Needed: 200,000 a year, one for each end of a motor's armature. It keeps the coils' end turns off the steel.
- Datum: the end face of the lamination stack, 35 mm across.
- Stack outline: 13 teeth 2.3 mm wide; slots from 8.6 to 16.2 mm radius, with 2.2 mm mouths.
- Shaft: 11 mm. At the front its shoulder, 14.4 mm across, must sit 6.5 mm from the datum and is located by this piece. At the rear the commutator begins at 7 mm.
- Wire: 1.12 mm, pulled tight across the teeth and round the shaft.
- Magnets surround it on a 36 mm circle, at 8,100 rpm.
- Ambient up to 140 °C, with winding heat on top.

Tight wire would cut its enamel on the sheared edges of the sheet and short to the shaft. The piece is therefore a star that covers every tooth, with a hub round the shaft. It is injection moulded in PPS-GF40, which stands the heat of the winding.

The star is 1.2 mm thick and repeats the slots of the stack, so wire and slot paper pass straight through. At 34.4 mm across it stays 0.3 mm inside the stack's edge and well clear of the magnets.

The hub is 6.5 mm long, which sets the stack's distance from the front shoulder and leaves 0.5 mm to the commutator at the rear. Its wall tapers from 1.2 mm to 1.0 for release from the mould, and its bore clears the shaft by at least 0.15 mm all round. A 0.5 mm fillet joins hub and star.

CAD program (FreeCAD, mm):

```python
"""Slot insulator. Keeps the end turns off the stack's face and the shaft."""

import FreeCAD as App
import Part
from FreeCAD import Vector
from math import pi, sin, tan

CORE_D = 11
SLOTS = 13
ARMATURE_D = 35
TOOTH_W = 2.3
SLOT_TOP = 16.2
SLOT_MOUTH = 2.2
SLOT_R = 0.8
SLOT_FLOOR_R = 1.2
SPIDER_T, SPIDER_D, SPIDER_HUB_D, SPIDER_HUB_L = 1.2, ARMATURE_D - 0.6, 13.5, 6.5


def open_slot():
    """A slot between teeth with parallel flanks, open through its mouth."""
    apex = TOOTH_W / 2 / sin(pi / SLOTS)
    half_width = (SLOT_TOP - apex) * tan(pi / SLOTS)
    outline = Part.makePolygon([
        Vector(apex, 0, 0),
        Vector(SLOT_TOP, -half_width, 0),
        Vector(SLOT_TOP, -SLOT_MOUTH / 2, 0),
        Vector(ARMATURE_D / 2 + 0.5, -SLOT_MOUTH / 2, 0),
        Vector(ARMATURE_D / 2 + 0.5, SLOT_MOUTH / 2, 0),
        Vector(SLOT_TOP, SLOT_MOUTH / 2, 0),
        Vector(SLOT_TOP, half_width, 0),
        Vector(apex, 0, 0),
    ])
    slot = Part.Face(outline).extrude(Vector(0, 0, SPIDER_T))
    floor = min(slot.Edges, key=lambda e: e.CenterOfMass.x)
    slot = slot.makeFillet(SLOT_FLOOR_R, [floor])
    corners = [
        min(slot.Edges, key=lambda e: e.CenterOfMass.y),
        max(slot.Edges, key=lambda e: e.CenterOfMass.y),
    ]
    return slot.makeFillet(SLOT_R, corners)


profile = Part.makePolygon([
    Vector(CORE_D / 2 + 0.15, 0, 0),
    Vector(SPIDER_D / 2, 0, 0),
    Vector(SPIDER_D / 2, 0, SPIDER_T),
    Vector(SPIDER_HUB_D / 2 + 0.1, 0, SPIDER_T),
    Vector(SPIDER_HUB_D / 2, 0, SPIDER_HUB_L),
    Vector(CORE_D / 2 + 0.25, 0, SPIDER_HUB_L),
    Vector(CORE_D / 2 + 0.15, 0, 0),
])
spider = Part.Face(profile).revolve(Vector(0, 0, 0), Vector(0, 0, 1), 360)

# the root of the hub, second largest circle
root = [
    e for e in spider.Edges
    if isinstance(e.Curve, Part.Circle)
    and abs(e.Curve.Radius - (SPIDER_HUB_D / 2 + 0.1)) < 1e-4
]
spider = spider.makeFillet(0.5, root)

slot = open_slot()
for i in range(SLOTS):
    spider = spider.cut(slot.rotated(Vector(0, 0, 0), Vector(0, 0, 1), i * 360 / SLOTS))

result = spider
Part.show(result)
```
